A spraying drone's front arm leaves a flat wall, and below the arm we need a fairing that holds two headlamps. Take the arm's axis at the wall as datum, x straight out of the wall, z up along it. The wall is tilted, so x climbs 6° above level; the lamps must shine level. The wall is 107 mm wide and ends 60 mm below the axis; the lamps' leads go back under it.

The arm's root flange is 84 mm wide, 8 thick and reaches 28 mm below the axis. The root goes on as a body about 50 mm across. At x = 38 the end of its leaning hinge screw, with the nut, reaches 35 mm below the axis, at y = 8. From x = 90 outward a hand turns a locking sleeve.

The wall has M4 threads at y = ±24, z = −43. An 8 mm hose comes straight out at y = 0, z = −38. Each lamp has a 19.6 mm body and a 24 mm flange, and needs 30 mm behind its face for body and lead. A camera's top lies 98 mm below the axis. Above, a cover 116 mm wide has a level lower rim, 10 mm below the axis at the wall.

Leaves brush it, and it sees sun and spray. We build 20,000 a year.

The fairing is a hollow shell, open at the back, moulded in ASA for the sunlight. Its wall is 2 mm and its edges are rounded to 8 mm.

It reaches about 57 mm forward, which holds the lamps and leaves a hand's way to the sleeve at 90. The front face looks 6° down from the datum's x and so cancels the wall's climb: lamps set square in it shine level. Their 20.2 mm holes sit at y = ±36, outside the screws. The underside stops at z = −92, 6 mm above the camera. The top lies level, 2 mm under the cover's rim.

A tapering notch, open at the top, takes the arm's root. It is cut down to z = −29, 1 mm under the flange, and opens into the hollow, where the hinge screw's end has room.

Two hollow wells run from the front face back to the wall. A long driver reaches the M4 screws through them, and each head clamps only a 2.5 mm floor. These floors alone bear on the wall: the shell's rim stands outside the wall's edges, and lets out the lamps' leads and any water. A 10 mm hole lets the hose through.

The model, in CadQuery:

```python
"""Nose."""

import math
import cadquery as cq

X = cq.Vector(1, 0, 0)
BOTH = (1, -1)


def sin(angle):
    return math.sin(math.radians(angle))


def cos(angle):
    return math.cos(math.radians(angle))


def tan(angle):
    return math.tan(math.radians(angle))


def facet(point, heading, lean):
    """The plane of a facet: a point on it, the way it faces about Z, and how far it looks up."""
    return cq.Plane(point, (-sin(heading), cos(heading), 0), (cos(heading) * cos(lean), sin(heading) * cos(lean), sin(lean)))


COVER_WALL = 2
COVER_EDGE = 8
EAR = 2.5
NOSE_FACETS = (((58, 0, -20), 0, -6), ((0, 0, -12), 0, 84), ((0, 0, -92), 0, -88), ((0, 60, 0), 88, 0), ((-20, 0, 0), 180, 0))
NOSE_SCREWS = [(24, -43), (-24, -43)]
LAMP_D = 20
LAMP_SPOTS = [(36, -45), (-36, -45)]
HOSE_PORT = 10
HOSE_PORT_Z = -38
NOSE_FACE = facet(*NOSE_FACETS[0])


def boss(at, d, height, draft=0, along=X):
    """A round boss, or a cored hole, that narrows by its draft."""
    if draft:
        solid = cq.Solid.makeCone(d / 2, d / 2 - height * tan(draft), height, at, along)
    else:
        solid = cq.Solid.makeCylinder(d / 2, height, at, along)
    return cq.Workplane(obj=solid)


def facetted(facets, edge, inset=0):
    """A body bounded by facets and their mirror images across XZ, with all edges rounded; with inset, the room inside a wall."""
    core = cq.Workplane("XY").box(400, 400, 400)
    for (x, y, z), heading, lean in facets:
        for side in BOTH if heading % 180 else (1,):
            plane = facet((x, side * y, z), side * heading, lean)
            core = core.cut(cq.Workplane(plane).workplane(offset=-inset).rect(1000, 1000).extrude(1000))
    return core.edges().fillet(edge - inset)


def screw_well(body, floor, along, depth, within):
    """A hollow pillar from a cover's face down to the piece that it is screwed to."""
    return (
        body.union(boss(floor, 13, depth, -1, along).intersect(within))
        .cut(boss(floor + along * EAR, 9.5, depth, -1, along))
        .cut(boss(floor, 4.6, EAR, 0, along))
    )


part = (
    facetted(NOSE_FACETS, COVER_EDGE)
    .cut(facetted(NOSE_FACETS, COVER_EDGE, COVER_WALL))
    .cut(cq.Workplane("YZ").rect(400, 400).extrude(-100))
)

# A notch takes the arm's root.
notch = (
    cq.Workplane(cq.Plane((0, 0, -29), (cos(1), 0, -sin(1)), (sin(1), 0, cos(1))))
    .polyline([(-5, 50), (70, 23), (70, -23), (-5, -50)])
    .close()
    .extrude(40)
)
part = part.cut(notch)

within = facetted(NOSE_FACETS, COVER_EDGE, COVER_WALL / 2)
for y, z in NOSE_SCREWS:
    part = screw_well(part, cq.Vector(0, y, z), X, 65, within)

for u, v in LAMP_SPOTS:
    at = NOSE_FACE.toWorldCoords((u, v, 0)) + X * 4
    part = part.cut(boss(at, LAMP_D + 0.4, 10, 1, X * -1))

part = part.cut(boss(cq.Vector(50, 0, HOSE_PORT_Z), HOSE_PORT, 10))

result = part
```
